- Closes the top and both sides of a bench shaker. The user lifts all 5.7 kg (56 N) by its lower side edges.
- Origin: bench under the crank; x right, y back, z up, mm.
- Chassis inside it: 264 wide, top z92, floor underside z12, rear face y119.5. Its front panel leans back 23° through y-135.4 at z60.
- A 42 mm crank boss hangs down through the top at x0, y0 and circles at 1.6 mm radius.
- Four rubber mounts, with hexagon ends 18 mm across flats, come through at x±100, y±68. They are already fitted when the cover is lowered.
- Above it, a 92 mm flange circles from z98. A glued spill ring, 110 mm outside, surrounds the boss.
- Aluminium angles with the nuts for the chassis screws sit inside, along the rear edge and both sides.
- 1,000 a year, from a sheet-metal shop. Wiped with 70% ethanol.

A cover lifted by its sides and wiped with ethanol should have smooth faces and no screw heads on them. I bend it as an inverted U from 2.5 mm 5052 aluminium, which also lets the nut angles be welded inside before powder coating. It weighs about 0.7 kg (257 cm³ x 2.68 g/cm³). Each hand's 28 N runs in the plane of a side wall, so the lower edges need no fold.

The shoulders have a 17 mm outside radius, nearly six thicknesses inside, which bends gently. The sides clear the chassis by 0.5 mm. The front edge stands 3.5 mm ahead of the panel, and the lower edge reaches z10, 2 mm below the floor, to hide the seam.

The 50 mm crank hole leaves 2.4 mm round the circling boss. The mount holes are 26 mm: the hexagons measure 20.8 mm over their corners and pass with 2.6 mm all round. A hole's edge still stays 5 mm from the shoulder's bend.

The part in CadQuery (millimetres):

```python
"""Cover."""

from math import radians, tan
import cadquery as cq

AXIS = [(0, 0)]
WIDTH, COVER_T, SHOULDER_R = 270, 2.5, 17
COVER_Z, TOP_Z, BROW_Y, TAIL_Y = 10, 95, -124, 122
SLOPE, NOSE_R, TAIL_R = 23, 11, 4
MOUNT_HOLE = 26
CRANK_HOLE = 50
INSIDE_X, INSIDE_Z = WIDTH / 2 - COVER_T, TOP_Z - COVER_T


def brow(z):
    """The y of the cover's sloping front edge at height z."""
    return BROW_Y - (TOP_Z - z) * tan(radians(SLOPE))


LEG_X, MOUNT_Y = 100, 68
MOUNTS = [(side * LEG_X, end * MOUNT_Y) for side in (-1, 1) for end in (-1, 1)]


def cover_cuts():
    return (
        cq.Workplane("XY", origin=(0, 0, TOP_Z))
        .pushPoints(MOUNTS)
        .circle(MOUNT_HOLE / 2)
        .pushPoints(AXIS)
        .circle(CRANK_HOLE / 2)
        .extrude(-COVER_T)
    )


x, z = INSIDE_X + COVER_T / 2, INSIDE_Z + COVER_T / 2
middle = (
    cq.Workplane("XY")
    .box(2 * x, 2 * WIDTH, z, centered=(True, True, False))
    .edges("|Y and >Z")
    .fillet(SHOULDER_R - COVER_T / 2)
)
envelope = (
    cq.Workplane("YZ")
    .polyline([(brow(COVER_Z), COVER_Z), (TAIL_Y, COVER_Z), (TAIL_Y, TOP_Z), (BROW_Y, TOP_Z)])
    .close()
    .extrude(WIDTH, both=True)
    .edges("|X and <Y")
    .fillet(NOSE_R)
    .edges("|X and >Y and <Z")
    .fillet(TAIL_R)
)

cover = cq.Workplane("XY")
for wall in middle.faces("not (|Y or <Z)").vals():
    for face in wall.intersect(envelope.val()).Faces():
        for t in (COVER_T / 2, -COVER_T / 2):
            cover = cover.union(cq.Workplane(obj=face.thicken(t)))
cover = cover.cut(cover_cuts())

result = cover
```
